This piston drives one jaw of a pneumatic gripper, in a 50 mm bore 200 mm long, with 40 mm of stroke at 6 bar. Take the datum on its axis, midway along the piston with its head on. A 16 mm driver pin enters from below at y = 0 and seats 2 mm above the axis, held by an M6 screw. A toothed rack, 74 mm long, lies with its back 10 mm to the −X side of the axis, on M4 screws at y = ±32. A separate head closes the +Y end from y = 68 to 80, with a 16 mm pilot 4 mm long and an M12 stud reaching 19 mm. At the other end a 40 mm closing spring pushes with up to 255 N; it needs 47 mm when compressed, 7 of them in the cover. The bore is cut open within 30 mm of its middle, and seals must never cross that. A year takes 100.

Stroke and bore fix the length: 200 − 40 = 160 mm, less 12 for the head, so the body is 148 mm. I turn it from 6061 to 49.6 mm, so that the guide rings and not the metal touch the bore; the rack's flat and the pin's seat are milled afterwards.

The seal groove lies at y = −73. At the end of the stroke its inner edge is still 51 mm from the bore's middle, clear of the opening. Two 10 mm grooves at ±61 take guide rings and stay clear as well.

The spring stands in a pocket 41 mm wide and 40 deep, which with the cover's 7 mm makes the 47 it needs. That leaves 1.85 mm of wall under the seal groove and about 3 mm between the pocket's floor and the rack's recess. The recess is 74.1 mm long, so its ends back up the rack, and the M4 screws need not carry its whole thrust.

The part in CadQuery (millimetres):

```python
"""Piston."""

import math
import cadquery as cq

DOWN = (0, 0, -1)
BACK = (0, 1, 0)
LEFT = (-1, 0, 0)
BOTH = (-1, 1)
PITCH = {4: 0.7, 6: 1, 12: 1.75}
DRILL_POINT = 118
LEAD = 0.5  # lead-in of seats and reamed holes
BODY_L = 200
BORE_D = 50
BORE_LEAD = 1
STROKE = 40
PISTON_D, PISTON_L = BORE_D - 0.4, BODY_L - STROKE
GROOVE_D = 44.7
SEAL_W = 4
SEAL_Y = 73
RING_GROOVE_D = 47
RING_W = 10
RING_Y = 61
HEAD_Y = 68
HEAD_PILOT_D = 16
HEAD_PILOT_L = 4
HEAD_THREAD = 12
HEAD_STUD_L = 19
SPRING_POCKET_D = 41
SPRING_POCKET = 40
RACK_L = 74
RACK_SEAT_X = 10
RACK_SCREW_X = 32
RACK_PLAY = 0.1
DRIVER_D = 16
DRIVER_END_Z = 2
PISTON_GROOVES = [(GROOVE_D, -SEAL_Y, SEAL_W), *[(RING_GROOVE_D, s * RING_Y, RING_W) for s in BOTH]]  # diameter, place, width


def hole_shape(outline, at, out):
    shape = cq.Workplane("XZ").polyline(outline).close().revolve(360, (0, 0, 0), (0, 1, 0))
    return cq.Workplane(obj=shape.val().moved(cq.Location(cq.Plane(origin=at, normal=out))))


def tapped(d, depth, out, at):
    r, core = d / 2, (d - PITCH[d]) / 2
    deep = depth + 3 * PITCH[d]
    tip = deep + core / math.tan(math.radians(DRILL_POINT / 2))
    return hole_shape([(0, 0), (r, 0), (r, -depth), (core, -depth), (core, -deep), (0, -tip)], at, out)


def bored(d, depth, out, at, lead=LEAD):
    r = d / 2
    return hole_shape([(0, 0), (r + lead, 0), (r, -lead), (r, -depth), (0, -depth)], at, out)


def make_piston():
    """Carries rack and driver; the spring sits in the sealed end, which shuts the jaw."""
    piston = (
        cq.Workplane("XZ", origin=(0, HEAD_Y, 0))
        .circle(PISTON_D / 2)
        .extrude(PISTON_L / 2 + HEAD_Y)
        .faces("<Y")
        .chamfer(BORE_LEAD)
        .faces("<Y")
        .workplane(origin=(0, 0, 0))
        .hole(SPRING_POCKET_D, SPRING_POCKET)
    )
    for d, y, wide in PISTON_GROOVES:
        piston = piston.cut(
            cq.Workplane("XZ", origin=(0, y + wide / 2, 0)).circle(PISTON_D).circle(d / 2).extrude(wide)
        )
    piston = piston.cut(
        cq.Workplane("XY")
        .box(PISTON_D, RACK_L + RACK_PLAY, PISTON_D)
        .translate((-RACK_SEAT_X - PISTON_D / 2, 0, 0))
    )

    piston = piston.cut(bored(DRIVER_D, PISTON_D / 2 + DRIVER_END_Z, DOWN, (0, 0, -PISTON_D / 2), lead=2))
    piston = piston.cut(tapped(6, 14, DOWN, (0, 0, DRIVER_END_Z)))
    for s in BOTH:
        piston = piston.cut(tapped(4, 12, LEFT, (-RACK_SEAT_X, s * RACK_SCREW_X, 0)))
    piston = piston.cut(bored(HEAD_PILOT_D, HEAD_PILOT_L + 0.5, BACK, (0, HEAD_Y, 0)))
    return piston.cut(tapped(HEAD_THREAD, HEAD_STUD_L + 2.5, BACK, (0, HEAD_Y, 0)))


result = make_piston()
```
